A chain sprocket on a crawler's rear axle sits away from the nearest bearing. Something must fill the space between them and turn with the axle.

- Axle: 12 mm diameter.
- Space along the axle: 16 mm, from the bearing's inner ring to the sprocket's hub.
- Bearing: the inner ring's face reaches from 12 to 15.8 mm diameter. The outer ring, which stands still, begins at 21 mm. The seal between them stands still too, 0.3 mm behind the rings' faces.
- Sprocket hub: 18 mm diameter.
- The piece is already on the axle when the axle goes in through a 21 mm hole in the housing wall.
- It carries only light end loads and no torque.
- Greased, closed housing; 240 needed a year.

This is a plain sleeve, 16 mm long, turned and parted off from brass bar. Brass cuts quickly and doesn't rust if damp gets into the housing.

The outside is 18 mm, equal to the sprocket's hub. That covers the whole face of the bearing's inner ring, stays 1.5 mm a side inside the outer ring, and passes the 21 mm hole with the same room. It reaches over the bearing's seal, but turns 0.3 mm clear of it, since the seal lies that far behind the inner ring's face.

The bore is 12.1 mm. It slides on by hand, and needs no closer fit because it transmits no torque. Its length is the size that matters, since it places the sprocket. All four edges have 0.3 mm chamfers, so no burr holds it off the bearing or the hub, and it can go on either way round.

CAD program (build123d, mm):

```python
"""Axle spacer."""

from build123d import *

AXLE_BEARING = (12, 24, 6, 15.8, 21)  # 6901
SPROCKET_HUB = 18
SPROCKET_L = 16
AXLE_D = AXLE_BEARING[0]


def turned(*points):
    """The half section of a turned piece, from (diameter, z) or (diameter, z, chamfer)."""
    spots, corners = [Vector(p[0] / 2, p[1]) for p in points], []
    for k, point in enumerate(points):
        near = spots[k - 1], spots[(k + 1) % len(spots)]
        corners += [spots[k] + (n - spots[k]).normalized() * point[2] for n in near] if len(point) > 2 else [spots[k]]
    with BuildSketch(Plane.XZ) as section:
        with BuildLine():
            Polyline(corners, close=True)
        make_face()
    return section.sketch


with BuildPart() as spacer:
    revolve(turned((AXLE_D + 0.1, 0, 0.3), (SPROCKET_HUB, 0, 0.3), (SPROCKET_HUB, SPROCKET_L, 0.3), (AXLE_D + 0.1, SPROCKET_L, 0.3)), Axis.Z)

result = spacer.part
```
